A robot hand's thumb is driven by a small servo that hangs behind the palm, and this piece holds it there.

Datum: x backward from the palm's rear face, y along the thumb from its root, z in the direction of the servo's shaft, with z 0 at the face of the ears that looks toward the shaft end; in mm.

The shaft stands at (26.5, 29). The servo's case, 22.3 by 11.8, is centred 5.25 from the shaft, along a line at 144° from x toward y. Its ears span 32.3 along that line, with two holes for M2 screws 28 apart. The shaft end of the case must pass to +z. The palm has 2.2 mm holes at y 33.5 and y 43, both at z 8.

At stall the link on the servo's arm, 14 beyond the ears, pulls or pushes with up to 32 N. Indoors; 500 a year.

The servo's ears lie square to the palm, so one right-angle bend joins them: a shelf for the servo and a foot against the palm. At 500 a year a laser-cut blank and a single bend need no tooling.

The load is small. At stall the link's 32 N acts 14 mm off the shelf, which gives 448 N mm. Across the 18 mm bend in 2 mm sheet that is 448 / (18 × 2² / 6) = 37 MPa. The two rims beside the window are weaker: if the whole moment crosses them, it is 448 / (2 × 2.7 × 2² / 6) = 124 MPa. Aluminium 5052-H32 yields at about 190 MPa, so it holds with a margin of 1.5. It is anodised black.

The window is 23 by 12.3 mm, turned to the servo's 144°, and the case passes through it until the ears rest on the shelf. A rim of 2.7 mm runs along its sides, and the outline follows the servo at its slant.

The foot spans y 30 to 48 and ends at z 12, 4 mm past its screws. All four holes are tapped M2, so servo and shelf are screwed on without nuts behind the palm.

CAD program (CadQuery, mm):

```python
"""Thumb shelf. x 0 is the front face of the 2 mm palm, so x is 2 more than in the brief; y and z are the brief's."""

import math
import cadquery as cq

M2 = 2
MICRO_L = 22.3
MICRO_W = 11.8
MICRO_EARS, MICRO_EAR_T, MICRO_HOLES = 32.3, 2.4, 28
MICRO_WINDOW = (23, 12.3)
MICRO_OFFSET = (MICRO_L - MICRO_W) / 2
HORN_TOP = 14.8
SHEET, BEND_R = 2, 2
PHALANX_T, LINK_T, GAP = 4, 1.5, 0.5
FIRST_Z = -PHALANX_T / 2
MIDDLE_Z = FIRST_Z - GAP - PHALANX_T
THUMB_SHAFT = (28.5, 29)
THUMB_LIFT = 5
THUMB_YAW = 144
SHELF_FROM, SHELF_TO, SHELF_RIM, SHELF_FOOT = 30, 48, 2.7, 8
SHELF_SCREWS, SHELF_SCREW_DROP = (33.5, 43), 4
THUMB_LINK_Z = MIDDLE_Z - THUMB_LIFT - LINK_T
THUMB_SERVO_Z = THUMB_LINK_Z - GAP - HORN_TOP
SHELF_Z = THUMB_SERVO_Z + MICRO_EAR_T
SHELF_SCREW_Z = SHELF_Z + SHEET + BEND_R + SHELF_SCREW_DROP


def rounded(corners):
    """A polygon of corners (x, y, radius)."""
    points = [c[:2] for c in corners]
    shape = cq.Sketch().polygon(points + points[:1])
    for x, y, r in corners:
        if r:
            shape = shape.vertices(cq.selectors.NearestToPointSelector((x, y, 0))).fillet(r).reset()
    return shape


def servo_seat(at, hole):
    """The window and the two holes of a micro servo whose shaft stands at the origin of at."""
    shape = (
        cq.Sketch()
        .rect(*MICRO_WINDOW)
        .vertices()
        .fillet(0.5)
        .reset()
        .push([(-MICRO_HOLES / 2, 0), (MICRO_HOLES / 2, 0)])
        .circle(hole / 2)
        .reset()
    )
    return cq.Workplane(at).center(MICRO_OFFSET, 0).placeSketch(shape).extrude(SHEET)


SHELF_HOLES = [(SHELF_SCREW_Z, y) for y in SHELF_SCREWS]

fold = SHEET + BEND_R
start, radius = SHEET + fold, MICRO_WINDOW[1] / 2 + SHELF_RIM
seat = cq.Plane.XY(origin=(*THUMB_SHAFT, 0)).rotated((0, 0, THUMB_YAW))
along = lambda x, y, r: (*seat.toWorldCoords((MICRO_OFFSET + x, y)).toTuple()[:2], r)
end = MICRO_EARS / 2 + 1.5

plate = (
    cq.Workplane("XY")
    .placeSketch(rounded([(start, SHELF_FROM, 0), along(8, radius, 3), along(-end, radius, 4), along(-end, -radius, 4), along(end - 3, -radius, 5), (start, SHELF_TO, 0)]))
    .extrude(SHEET)
    .cut(servo_seat(seat, M2))
)

diagonal = math.sqrt(0.5)
bend = (
    cq.Workplane("XZ", origin=(0, SHELF_TO, 0))
    .moveTo(start, 0)
    .threePointArc((start - fold * diagonal, fold - fold * diagonal), (start - fold, fold))
    .lineTo(start - BEND_R, fold)
    .threePointArc((start - BEND_R * diagonal, fold - BEND_R * diagonal), (start, SHEET))
    .close()
    .extrude(SHELF_TO - SHELF_FROM)
)

foot = (
    cq.Workplane("YZ", origin=(SHEET, 0, 0))
    .placeSketch(
        rounded([(SHELF_FROM, fold, 0), (SHELF_TO, fold, 0), (SHELF_TO, fold + SHELF_FOOT, 2), (SHELF_FROM, fold + SHELF_FOOT, 2)])
        .push([(y, z - SHELF_Z) for z, y in SHELF_HOLES])
        .circle(M2 / 2, mode="s")
        .reset()
    )
    .extrude(SHEET)
)

result = plate.union(bend).union(foot)
```
